A generator's muffler hangs on its exhaust pipe at one end. This part holds the other end to the alternator's housing.

Coordinates are in the plane of the housing's ear, from the crankshaft: x sideways, y up.

- The ear has M8 bolts at (64, 101) and (64, 136). Beside it the housing stands out to a radius of 99 mm, with a lug up to x = 40.
- The muffler's section is 122 wide and 152 mm high, centred on (200, -23), with walls of 1.2 mm. Its top and bottom taper 3 degrees from an upright mid seam, whose flange stands 14 mm proud and is 4 mm thick. Its corners are rounded to 13 mm outside.
- A guard clears the muffler by 14 mm at the sides and 11 mm on top. It is open on top for 52 mm either side of the seam.
- Heat moves the muffler 1.3 mm square to this plane.
- Its natural frequency should lie between 90 and 120 Hz.
- 40,000 a year; hot.

The muffler must be held firmly up and down and sideways, yet be free to grow along the crankshaft. A flat leaf does both: 1.9 mm thick in the direction of growth, and up to 63 mm deep in its own plane. I estimate 150 MPa from the 1.3 mm of growth, so I choose S355; stress and frequency are to be measured.

The arm starts at x = 50, clear of the lug, with its lower edge at y = 87, just outside the housing. Two 9 mm holes take the bolts.

At the muffler the leaf widens into a saddle. It follows the top wall, turns both corners and reaches 20 mm down each side, so the weld is long and the thin shell is not loaded at one point. A slot 18 mm wide bridges the seam. The jaws are 8 mm wide and fit inside the guard; the tall part passes its opening within 48 mm of the seam. The outline and holes are cut in one compound die.

The part in OpenSCAD (millimetres):

```openscad
// Muffler stay.

$fn = 96;

TUBE_D = 30;
TUBE_R = TUBE_D / 2;
LOW_Z = 97;
RAIL_T = 2.28;
RAIL_Z = LOW_Z + TUBE_R;
RAIL_TOP = RAIL_Z + RAIL_T;
DRAW_DRAFT = 3;
MOUNT_H = 30;
SHAFT_H = 126;
AXIS_Y = -60;
AXIS_Z = RAIL_TOP + MOUNT_H + SHAFT_H;
EAR_HOLES = [[64, 101], [64, 136]];
MUFFLER_T = 1.21;
MUFFLER_PLAN = [270, 150, 30];
MUFFLER_NOSE = 12;
MUFFLER_DEEP = 59;
MUFFLER_FLANGE = [300, 180, 45];
MUFFLER_AT = [136, 140, 247];
MUFFLER_HALF = MUFFLER_DEEP + 1.5 * MUFFLER_T;
// a leaf: stiff across the muffler, it gives as that grows in length
STAY_T = 1.9;
STAY_LOW = 87;
STAY_TOP = 150;
STAY_JAW = 8;

// The arc of radius r that rounds corner p between its neighbours a and b.
function corner(a, p, b, r) =
    r == 0 ? [p] :
    let (
        u = (a - p) / norm(a - p),
        v = (b - p) / norm(b - p),
        half_angle = acos(u * v) / 2,
        centre = p + (u + v) / norm(u + v) * r / sin(half_angle),
        from = p + u * r / tan(half_angle) - centre,
        start = atan2(from.y, from.x),
        sweep = (180 - 2 * half_angle) * sign(cross(p - a, b - p)),
        n = max(2, ceil($fn * abs(sweep) / 360))
    )
    [for (i = [0:n]) centre + r * [cos(start + sweep * i / n), sin(start + sweep * i / n)]];

// A polygon from points [x, y, corner radius].
module rounded_polygon(points) {
    n = len(points);
    xy = [for (p = points) [p.x, p.y]];
    polygon([
        for (i = [0:n - 1])
            each corner(xy[(i + n - 1) % n], xy[i], xy[(i + 1) % n], points[i][2])
    ]);
}

// About the crankshaft: an arm from the end housing's ear, and a saddle that
// bridges the muffler's seam and reaches round both shells.
module stay_outline() {
    x = MUFFLER_AT[1] - AXIS_Y;
    y = MUFFLER_AT[2] - AXIS_Z;
    face = MUFFLER_HALF + 0.1;
    function wall(out) =
        y + MUFFLER_PLAN[1] / 2 + MUFFLER_T + 0.1 - (out - MUFFLER_T / 2) * tan(DRAW_DRAFT);
    toe = wall(face) + STAY_JAW;
    tip = wall(face) - 20;
    end = EAR_HOLES[0][0] - 14;
    half = [
        [9, y + MUFFLER_FLANGE[1] / 2 + 8, 4],
        [9, wall(9), 0],
        [face, wall(face), MUFFLER_NOSE + MUFFLER_T + 0.1],
        [face, tip, 0],
        [face + STAY_JAW, tip, 0],
        [face + STAY_JAW, toe, 18],
        [48, toe, 2]
    ];
    inner = [for (i = [len(half) - 1:-1:0]) [x - half[i][0], half[i][1], half[i][2]]];
    outer = [for (p = half) [x + p[0], p[1], p[2]]];

    rounded_polygon([
        [end, STAY_LOW, 10],
        [x - 48, STAY_LOW, 10],
        each inner,
        each outer,
        [x + 48, STAY_TOP - 35, 10],
        [x - 20, STAY_TOP, 30],
        [end, STAY_TOP, 10]
    ]);
}

module stay() {
    linear_extrude(height = STAY_T)
        difference() {
            stay_outline();
            for (p = EAR_HOLES)
                translate(p)
                    circle(d = 9);
        }
}

stay();
```
